- A microscope's arm runs in a rectangular tube that slides through the wall of a wet chamber. The tube's top and right side exist, in painted 1.5 mm steel; this part supplies the other two sides.
- Datum: x = 0 at the right side's inner face, leftward; z = 0 at the top's underside, downward; y = 0 at the back of the tube's front rim.
- The top ends at x 122.5, the right side at z 147; the rim has the same outline.
- The column that carries the tube begins at y 192.
- A rubber lip on the wall wipes the tube's underside at z 147. Over the travel it touches from y 17 to 184.
- Inside, optics reach x 113 and a bracket z 134.
- Spray outside. 200 a year.

Two missing sides that meet at a corner are best made as one sheet with one fold, so the corner can't leak. I match the tube's 1.5 mm DC01: laser cut, bent once, welded to the top, the right side and the rim, and powder coated with them.

The floor is 122.5 mm wide and the left wall 147 mm high, which brings both free edges against the existing sides. The optics keep 8 mm from the wall.

Length follows from the rubber lip. At 190 mm the floor begins at the rim and runs 6 mm past the lip's last contact, yet stops 2 mm before the column. There are no holes, but the weld to the right side runs along the underside, in the lip's way. It is ground flush before coating, so the wiped face is smooth from end to end.

The coat is all that keeps the steel from rusting where the lip rubs, so wear there needs a look at each service.

The part in FreeCAD (millimetres):

```python
"""Sleeve floor. Floor and left wall; with the sleeve's top and right wall it closes the tube.

Drawn where it stands in the machine: x runs to the right, y back and z up.
The brief's datum lies at (170, -97, 1025), and its x and z run the other way.
"""

import math

import FreeCAD as App
import Part
from FreeCAD import Vector

skin = 1.5
column_x = (72, 170)
column_y = (95, 285)
column_ear = 1025
sleeve_x, sleeve_z, sleeve_front, sleeve_rim = (47.5, column_x[1] + skin), (878, column_ear + skin), -100, 3


def folded(x, y, z, t):
    """A folded sheet: a floor over x and y, and a wall up to the top of z at the low end of x. The inside radius is t."""
    bend = Vector(x[0] + 2 * t, y[0], z[0] + 2 * t)
    diagonal = Vector(-math.sqrt(0.5), 0, -math.sqrt(0.5))

    def point(u, w):
        return Vector(u, y[0], w)

    outer = [point(x[1], z[0]), point(bend.x, z[0]), point(x[0], bend.z), point(x[0], z[1])]
    inner = [point(x[0] + t, z[1]), point(x[0] + t, bend.z), point(bend.x, z[0] + t), point(x[1], z[0] + t)]
    section = Part.Wire([
        Part.LineSegment(outer[0], outer[1]).toShape(),
        Part.Arc(outer[1], bend + diagonal * (2 * t), outer[2]).toShape(),
        Part.LineSegment(outer[2], outer[3]).toShape(),
        Part.LineSegment(outer[3], inner[0]).toShape(),
        Part.LineSegment(inner[0], inner[1]).toShape(),
        Part.Arc(inner[1], bend + diagonal * t, inner[2]).toShape(),
        Part.LineSegment(inner[2], inner[3]).toShape(),
        Part.LineSegment(inner[3], outer[0]).toShape(),
    ])
    return Part.Face(section).extrude(Vector(0, y[1] - y[0], 0))


result = folded((sleeve_x[0], sleeve_x[1] - skin), (sleeve_front + sleeve_rim, column_y[0] - 2), (sleeve_z[0], sleeve_z[1] - skin), skin)
Part.show(result)
```
